A reed switch must be clamped on the outside of an 18.5 mm plastic tube, over the path of a magnet inside it, and this block is the seat between switch and tube. Measured along the tube from the middle of a 2.4 mm slot round it, an M2 screw passes at 0, the tube ends at −2.9, the magnet runs from 6.2 to 9.2 and a flange begins at 13.8. A 5 mm wide metal strap under the screw head presses the switch's tab, 0.8 to 1.6 mm thick, with a toe at 4.6 to 6.2 that hangs 0.7 mm below the strap's underside. Two go on each switch unit, making 6,000 a year.

ABS moulds the saddle's curve and both seat heights in one shot, and being soft it does not mark the tube.

The underside follows the tube at 9.25 mm radius, so the block cannot tilt when the screw pulls. Its heel, 5.6 mm long, straddles the slot with about 1.5 mm of bearing on each side and ends just short of the tube's end. A 2.2 mm hole passes the screw.

The heel's top is 11.2 mm from the tube's axis, and the cradle in front of it 10.2. That 1 mm step leaves 0.3 mm under the strap's toe, less than the thinnest tab. Any tab from 0.8 to 1.6 mm therefore lifts the toe, so the strap rocks on the block's heel and presses the switch down.

The cradle runs on to 10.5 mm, past the magnet's path, and is only about 1 mm thick over the tube's crown, which keeps the switch close to the magnet.

CAD program (CadQuery, mm):

```python
"""Switch block. A saddle on the tube: a heel under the screw, and a cradle for the switch."""

import cadquery as cq

CLEAR_M2 = 2.2
TUBE_D = 18.5
SWITCH_BLOCK_W, SWITCH_BLOCK_TOP, HEEL_L, CRADLE_L, CRADLE_TOP = 5, 11.2, 5.6, 7.7, 10.2

base = cq.Workplane("XY", origin=(0, 0, -HEEL_L / 2))

heel = base.box(SWITCH_BLOCK_W, SWITCH_BLOCK_TOP, HEEL_L, centered=(True, False, False))
cradle = base.box(SWITCH_BLOCK_W, CRADLE_TOP, HEEL_L + CRADLE_L, centered=(True, False, False))
tube = base.circle(TUBE_D / 2).extrude(HEEL_L + CRADLE_L)
screw = cq.Workplane("XZ").circle(CLEAR_M2 / 2).extrude(-SWITCH_BLOCK_TOP)

block = heel.union(cradle).cut(tube).cut(screw)

result = block
```
